In each 600 V coil the start lead, a flat copper strip 9 mm wide and 2 thick, runs up the flat front of the coil beneath the winding. The first layer of 26 turns crosses it, at 5 V a turn. Something must insulate the lead from those turns.

Heights are from the coil's middle. The winding reaches from -106 to 106, and the insulating ring under it from -114 to 114. The lead starts at -106 and leaves at the top. Its lowest 7.5 must stay bare, because the first turn is joined to it there.

The whole winding is pressed down on this part. Its thickness pushes the coil's front forward, where at most 2.5 can be spared. The 126-turn coil is tested with a 10 kV impulse. It runs at up to an estimated 128 °C, varnished and in resin. Yearly need: 900.

A flat strip of aramid board, laser cut, is enough: the coil's front is flat here, and the board stands the heat and the pressure of the turns.

In service the lead and the last turn of the first layer differ by 26 x 5 = 130 V. The impulse is the harder case. Shared evenly over the turns, it would put 10 x 26/126 = 2.1 kV across the pad. But a steep impulse crowds onto the turns next to the line, and those are the ones over this lead. Even if all 10 kV stood across the pad, that would be 10 kV/mm at a thickness of 1, about half of what aramid board withstands.

The pad is 25 wide, so it covers the 9 lead with 8 to spare on each side. The turns can't reach round its edge to the copper.

It is 212.2 long, from -98.2 up to 114. The lower end stops 7.8 short of the winding's end, one turn's pitch, so that the first turn can lie on the bare lead. The upper end covers the lead for 8 beyond the last turn.

The part in FreeCAD (millimetres):

```python
"""Lead pad. Insulates the primary lead from the turns that are wound over it.

The origin is the middle of the face toward the turns, 7.9 above the coil's middle; y points up the coil."""

import FreeCAD as App
import Part
from FreeCAD import Vector

WINDOW_H = 240
PAD_T, END_MARGIN = 6, 8
TUBE_H = WINDOW_H - 2 * PAD_T
TURN_PITCH = 7.8
LEAD_PAD_W, LEAD_PAD_T, LEAD_PAD_H = 25, 1, TUBE_H - END_MARGIN - TURN_PITCH

pad = Part.makeBox(LEAD_PAD_W, LEAD_PAD_H, LEAD_PAD_T,
                   Vector(-LEAD_PAD_W / 2, -LEAD_PAD_H / 2, 0))

result = pad
Part.show(result)
```
